This frame surrounds the body of a small pipe inspection car, carries its battery pack and takes the pull of the control cable. Measured from the floor under the rear axle (x right, y forward, z up, in mm), the body offers flat sill faces at x = ±33, from y 68 to 112 and z 56 to 68, each with pilot holes for 2.6 tapping screws at y = 77 and 103, z = 65. The 0.25 kg pack is 77 wide, lies between y 36 and 126 on a level at z = 118, and is strapped down. A sheet hood, supported elsewhere, has its underside at z = 98.8 and needs steadying at x = ±26.5, y = 197. The cable hauls back with 15 N at x = −17, y = 10, z = 110. A deck up to 71 wide fills y 11 to 64 up to z = 108, and rising tyres limit the frame to 46 either side of the middle. Five are made a year, for wet pipes.

A welded or bolted frame would need a jig and many joints, so for five a year I sinter the whole frame in PA12 as one piece, roof up.

The main bars are 3.8 mm thick and meet in ball-shaped nodes, with thinner stays forming triangles and 1.2 mm webs at the hips. A 1.5 mm plate between the roof bars gives the pack its level seat at z = 118, and the straps pass round the bars.

Hauling loads the tail's 3.6 mm top bar, which two posts and two thin braces hold. With the posts alone, 49 mm apart, 15 N gives 15 × 7.5 × 41.5 / 49 = 95 N mm, about 21 MPa, roughly half of what PA12 bears.

Each foot is a rail 3 mm thick and 40 mm long on the sill, with two screws 26 mm apart. The haul acts 45 mm above them and puts about 20 N on each screw of the nearer side. Two bosses at the nose take the hood's front screws.

CAD program (build123d, mm):

```python
"""Cage."""

from build123d import *

WHEELBASE = 180
MID = WHEELBASE / 2
SCREW_CLEAR, SCREW_PILOT, SCREW_HEAD, BOSS_D = 2.9, 2.1, 5.6, 6.4  # for 2.6 tapping screws
SILL_X = 33
CAGE_SCREW_Y, CAGE_SCREW_Z, CAGE_SEAT = 13, 65, 2.6
BAR_D, HOOP_D = 3.8, 3.6
TAIL_TOP, TAIL_LOW, HIP = (28, 10, 110), (31.5, 8, 99), (39, 40, 103.5)
ROOF_REAR, BRACE = (34, 46, 116), (16.5, 40, 113.5)
TAIL_BEND, POST_X, POST_W, POST_T, BRACE_FOOT_X, GUSSET_T = 5, 24.5, 4.2, 3, 18.5, 1.2
ROOF_FRONT, WAIST_REAR, WAIST_FRONT = (31, 124, 116), (39, 62, 101), (39, 118, 97)
COWL, NOSE, RAIL_T, RAIL_Y = (38, 142, 96.5), (25, 204, 96.5), 3, 20
ROOF_Z = ROOF_REAR[2] + 2
HOOD_Z = 98.8
NOSE_SCREW = (26.5, 197)
SIDES = (-1, 1)
CUT = Mode.SUBTRACT
SIDE_VIEW = Plane.YZ  # sketch in y and z, depth along x


def block(xs, ys, zs, r=0, along=Axis.Z, mode=Mode.ADD):
    """A box between the given faces; its edges along one axis may be rounded."""
    low, high = zip(*map(sorted, (xs, ys, zs)))
    box = Solid.make_box(*(b - a for a, b in zip(low, high)), Plane(low))
    add(box.fillet(r, box.edges().filter_by(along)) if r else box, mode=mode)


def rod(a, b, d, mode=Mode.ADD):
    """A boss, bar or hole from a to b."""
    way = Vector(b) - Vector(a)
    add(Solid.make_cylinder(d / 2, way.length, Plane(a, z_dir=way)), mode=mode)


def ball(at, d, mode=Mode.ADD):
    with Locations(at):
        Sphere(d / 2, rotation=(20, 35, 10), mode=mode)


def prism(plane, corners, depths, r=0, mode=Mode.ADD):
    """A polygon on the plane, extruded between two depths."""
    with BuildSketch(plane.offset(min(depths))) as outline:
        with BuildLine():
            Polyline(*corners, close=True)
        make_face()
        if r:
            fillet(outline.vertices(), r)
    return extrude(outline.sketch, abs(depths[1] - depths[0]), dir=plane.z_dir, mode=mode)


def turned(profile, plane=Plane.XY, mode=Mode.ADD):
    """A profile of (radius, height), revolved about the plane's normal."""
    with BuildSketch(Plane(plane.origin, plane.x_dir, -plane.y_dir)) as outline:
        with BuildLine():
            Polyline(*profile, close=True)
        make_face()
    return revolve(outline.sketch, Axis(plane.origin, plane.z_dir), mode=mode)


def between(a, b, share):
    return tuple(p + (q - p) * share for p, q in zip(a, b))


def flip(point, side):
    return (side * point[0], *point[1:])


def web(corners, thickness):
    """A flat web between bars, in the plane of its first three corners."""
    a, b, c = (Vector(corner) for corner in corners[:3])
    plane = Plane(a, b - a, (b - a).cross(c - a))
    prism(plane, [tuple(plane.to_local_coords(Vector(corner)))[:2] for corner in corners], (-thickness / 2, thickness / 2))


along = lambda a, b, y: between(a, b, (y - a[1]) / (b[1] - a[1]))
rail = SILL_X + RAIL_T / 2
foot_rear, foot_front = ((rail + 0.5, MID + e * (RAIL_Y - 1.5), CAGE_SCREW_Z + 3) for e in SIDES)
main = [ROOF_REAR, ROOF_FRONT, COWL, NOSE], [TAIL_LOW, HIP, WAIST_REAR, WAIST_FRONT, COWL]
tail_stay = (along(TAIL_LOW, HIP, 33), along(TAIL_TOP, ROOF_REAR, 27))
stays = [(HIP, ROOF_REAR), tail_stay, (WAIST_REAR, along(ROOF_REAR, ROOF_FRONT, 68)), (WAIST_FRONT, ROOF_FRONT)]
gusset = (HIP, between(HIP, ROOF_REAR, 0.65), tail_stay[1], tail_stay[0])
legs = [WAIST_REAR, foot_rear, along(WAIST_REAR, WAIST_FRONT, MID + 8), foot_front, WAIST_FRONT]
braces = [(BRACE, (BRACE_FOOT_X, *TAIL_TOP[1:])), (BRACE, (29, *ROOF_REAR[1:]))]
(_, y0, z0), (_, y1, z1) = TAIL_LOW, TAIL_TOP
post = lambda back, front: [(y0 + back, z0 - 0.8), (y1 + back, z1 + 0.8), (y1 + front, z1 + 0.8), (y0 + front, z0 - 0.8)]
with BuildPart() as cage:
    for node in (TAIL_LOW, ROOF_REAR, ROOF_FRONT, COWL, NOSE):
        rod(flip(node, -1), node, HOOP_D)
    rod(flip(BRACE, -1), BRACE, BAR_D - 1)
    for s in SIDES:
        for node in (*main[0], *main[1][:-1], *legs[1:-1]):
            ball(flip(node, s), BAR_D + 0.3)
        ball(flip(BRACE, s), BAR_D - 0.4)
        for bars, d in (([pair for line in (*main, legs) for pair in zip(line, line[1:])], BAR_D), (stays, BAR_D - 0.5), (braces, BAR_D - 1.2)):
            for a, b in bars:
                rod(flip(a, s), flip(b, s), d)
        block((s * SILL_X, s * (SILL_X + RAIL_T)), (MID - RAIL_Y, MID + RAIL_Y), (CAGE_SCREW_Z - 4, CAGE_SCREW_Z + 3.5), 2, Axis.X)
        for e in SIDES:
            at = (MID + e * CAGE_SCREW_Y, CAGE_SCREW_Z)
            rod((s * SILL_X, *at), (s * (SILL_X + RAIL_T), *at), SCREW_CLEAR, CUT)
            rod((s * (SILL_X + CAGE_SEAT), *at), (s * (SILL_X + RAIL_T + 2), *at), SCREW_HEAD, CUT)
        turned([(0, 0), (1.6, 0), (1.6, s * 3.4), (1, s * 4.2), (0, s * 4.2)], Plane(flip(WAIST_REAR, s), (0, 1, 0), (1, 0, 0)))  # dummy bolt head, solid with the frame
        at = flip(NOSE_SCREW, s)
        rod((*at, HOOD_Z - 9), (*at, HOOD_Z), BOSS_D)
        rod((*at, HOOD_Z - 8), (*at, HOOD_Z), SCREW_PILOT, CUT)
    with BuildLine() as hoop:  # the tail's top bar bends round into the side bars
        FilletPolyline(flip(ROOF_REAR, -1), flip(TAIL_TOP, -1), TAIL_TOP, ROOF_REAR, radius=TAIL_BEND)
    with BuildSketch(Plane(hoop.line @ 0, z_dir=hoop.line % 0)):
        Circle(HOOP_D / 2)
    sweep()
    for s in SIDES:
        web([flip(corner, s) for corner in gusset], GUSSET_T)
        prism(SIDE_VIEW, post(-2.4, POST_T - 2.4), (s * POST_X - POST_W / 2, s * POST_X + POST_W / 2))
        prism(SIDE_VIEW, post(-3, -2), (s * POST_X - 0.7, s * POST_X + 0.7), mode=CUT)  # its groove
    roof = [(ROOF_REAR[0] - 0.5, ROOF_REAR[1] + 0.5), (ROOF_FRONT[0] - 0.5, ROOF_FRONT[1] - 0.5)]
    prism(Plane.XY, roof + [(-x, y) for x, y in reversed(roof)], (ROOF_Z - 1.5, ROOF_Z))

result = cage.part
```
